We need a ground stand for a racing quadcopter that takes off straight up. Heights count from the floor.

- The aircraft's tail ends in a ring, 44 mm outside and 40.4 mm inside, whose end face must rest 76 mm up. Outside, the ring widens upward at 27.6 degrees from the axis. Inside, the first 10 mm are free to a diameter of 40.4 mm. The wall widens there too, but four upright ribs, 4 mm wide, keep a bore of 40.5 mm over these 10 mm.
- It weighs up to 3 kg, with its centre of mass about 240 mm up.
- It must stay upright on a 10 degree slope, yet lift off without catching.
- Propellers sweep everything above 125 mm.
- An antenna head, 14 mm across, hangs 50 mm from the axis and 46 mm up. Leave it free.

The stand lives outdoors on grass and tarmac, in sun. We need 300 a year.

On its 44 mm ring alone the aircraft would tip at atan(22 / 164), about 8 degrees. So a spigot of 39.8 mm reaches 10 mm up inside the tail, with 0.3 mm of play a side, and a tapered mouth surrounds the ring.

Four legs reach 126.5 mm from the axis. The line between two feet lies 89 mm out, so the whole tips only at about 20 degrees.

PETG is tough enough for a thing that gets kicked, and a filament print needs no mould at this volume. It is printed standing on its legs. The legs are hollow arches with 2 mm walls, open below. The ledge under the ring slopes at about 45 degrees, so it carries itself while printing; only the square ends of the four windows need support. The body narrows from 95 mm near the floor to 52 mm at the mouth, which keeps it clear of the antenna.

The part in CadQuery (millimetres):

```python
"""Stand."""

import math

import cadquery as cq

SEAM = 164  # above the floor; the heights in TAIL and TAIL_END count from here
REACH = 155  # body axis to motor axis
BODY_R, FLAT, CROWN_R = 47.5, 43, 85
TAIL = [(BODY_R, 0), (46, -20), (41.8, -40), (35, -62), (28.8, -75)]
TAIL_END = (22, -88)
TAIL_WALL = 1.8
SPIGOT_H = 10
SPIGOT_WALL = 2
SPIGOT_GAP = 0.3
FLARE = [(38, 9), (41.5, 5.4), (45, 2.8), (49, 1.1), (54, 0.25), *[(x, 0) for x in (61, 70, 82, 98, 118, 140)]]  # a channel and its root: distance, swell
STAND = [(BODY_R, 0), (46.3, 18), (43.2, 34), (38.5, 50), (32.5, 65), (26, 79)]
STAND_WALL = 2.4
STAND_WINDOW = (15.5, 70.4, 33)
STAND_CROWN_R = 200
STAND_SLOT, STAND_SLOT_Z = (4.6, 2.6), 17.5
STAND_BEAD = [(0, 1.5), (5, 1.4), (10, 0.6), (14.5, -1.2)]  # the foot swells between the legs: height, swell
LEG_HALF, LEG_H, LEG_WALL = 6, 11.5, 2
LEG_END = [(115, LEG_H + 1), (126.5, 0)]


def outline(inset, z):
    """The body's cross-section at height z, so far inside the skin."""
    r, crown, offset = BODY_R - inset, CROWN_R - inset, CROWN_R - FLAT
    flat = crown - offset
    x = (crown**2 - r**2 - offset**2) / (2 * offset)  # where a flat meets the round
    y = math.sqrt(r**2 - x**2)
    m = r / math.sqrt(2)
    return (
        cq.Workplane("XY", origin=(0, 0, z))
        .moveTo(x, -y)
        .threePointArc((flat, 0), (x, y))
        .threePointArc((m, m), (y, x))
        .threePointArc((0, flat), (-y, x))
        .threePointArc((-m, m), (-x, y))
        .threePointArc((-flat, 0), (-x, -y))
        .threePointArc((-m, -m), (-y, -x))
        .threePointArc((0, -flat), (y, -x))
        .threePointArc((m, -m), (x, -y))
        .close()
        .val()
    )


def ogive(profile, tangents, rest, inset, crown):
    """A profile turned about Z, closed through the points in rest, with the four flats cut on it."""
    body = (
        cq.Workplane("XZ")
        .spline(profile, tangents=tangents)
        .polyline(rest, includeCurrent=True)
        .close()
        .revolve(360, (0, 0, 0), (0, 1, 0))
    )
    r, offset = crown - inset, crown - FLAT
    flat = r - offset
    corner = (math.sqrt(2 * r**2 - offset**2) - offset) / 2  # where two flats meet
    flats = (
        cq.Workplane("XY", origin=(0, 0, -100))
        .moveTo(corner, -corner)
        .threePointArc((flat, 0), (corner, corner))
        .threePointArc((0, flat), (-corner, corner))
        .threePointArc((-flat, 0), (-corner, -corner))
        .threePointArc((0, -flat), (corner, -corner))
        .close()
        .extrude(400)
    )
    return body.intersect(flats)


def slope(a, b):
    return b[0] - a[0], b[1] - a[1]


def arch(rows):
    """Half ellipses along X through rows (x, half width, height), above z = 0."""
    wires = [
        cq.Workplane(cq.Plane((x, 0, 0), (0, 0, -1), (1, 0, 0))).ellipse(height, half).val()
        for x, half, height in rows
    ]
    upper = cq.Workplane("XY").box(2 * REACH, 100, 100, centered=(False, True, False))
    return cq.Workplane(obj=cq.Solid.makeLoft(wires)).intersect(upper)


def channel(half, height, end):
    """A leg along X, solid, flared at its root and cut off along the points in end."""
    cutter = (
        cq.Workplane("XZ")
        .polyline([(end[0][0], 30), *end, (end[-1][0], -1), (REACH + 1, -1), (REACH + 1, 30)])
        .close()
        .extrude(half + 1, both=True)
    )
    return arch([(x, half + swell, height + swell) for x, swell in FLARE]).cut(cutter)


def window(width, square, point, length=BODY_R):
    """The cutter of a pointed window, along X."""
    rise = abs(point - square)
    return (
        cq.Workplane(cq.Plane((10, 0, square), (0, 0, 1 if point > square else -1), (1, 0, 0)))
        .moveTo(0, -width / 2)
        .ellipseArc(rise, width / 2, -90, 0)
        .ellipseArc(rise, width / 2, 0, 90)
        .close()
        .extrude(length)
    )


def turn(body, angle):
    return body.rotate((0, 0, 0), (0, 0, 1), angle)


top = STAND[-1][1]
seat_r, seat_z = TAIL_END[0] + SPIGOT_GAP, SEAM + TAIL_END[1]
across, up = slope(TAIL_END, TAIL[-1])
mouth_r = seat_r + (top - seat_z) * across / up  # the mouth has the taper of the tail's end
spigot_r, spigot_top = TAIL_END[0] - TAIL_WALL - SPIGOT_GAP, seat_z + SPIGOT_H
bore = spigot_r - SPIGOT_WALL
room = [(r - STAND_WALL, z) for r, z in STAND[:-2]] + [(31.6, 61)]
corners = (45, 135, 225, 315)

stand = ogive(STAND, [(0, 1), slope(*STAND[-2:])], [(0, top), (0, 0)], 0, STAND_CROWN_R)
stand = stand.union(cq.Workplane(obj=cq.Solid.makeLoft([outline(-swell, z) for z, swell in STAND_BEAD])))

leg = channel(LEG_HALF, LEG_H, LEG_END)
for angle in corners:
    stand = stand.union(turn(leg, angle))

stand = stand.cut(
    ogive(
        room,
        [(0, 1), slope(*room[-2:])],
        [(bore, seat_z - 1), (bore, seat_z), (seat_r, seat_z), (mouth_r, top), (0, top), (0, 0)],
        STAND_WALL,
        STAND_CROWN_R,
    )
)

spigot = (
    cq.Workplane("XZ")
    .polyline([(bore, seat_z), (spigot_r, seat_z), (spigot_r, spigot_top - 1), (spigot_r - 0.8, spigot_top), (bore, spigot_top)])
    .close()
    .revolve(360, (0, 0, 0), (0, 1, 0))
)
stand = stand.union(spigot)

leg_room = arch([(x, LEG_HALF - LEG_WALL, LEG_H - LEG_WALL) for x in (FLARE[0][0], REACH)])
for angle in corners:
    stand = stand.cut(turn(leg_room, angle))
for angle in corners:
    stand = stand.cut(turn(window(*STAND_WINDOW), angle))

for plane in ("YZ", "XZ"):
    slot = cq.Workplane(plane).center(0, STAND_SLOT_Z).slot2D(*STAND_SLOT, 90).extrude(BODY_R, both=True)
    stand = stand.cut(slot)

result = stand
```
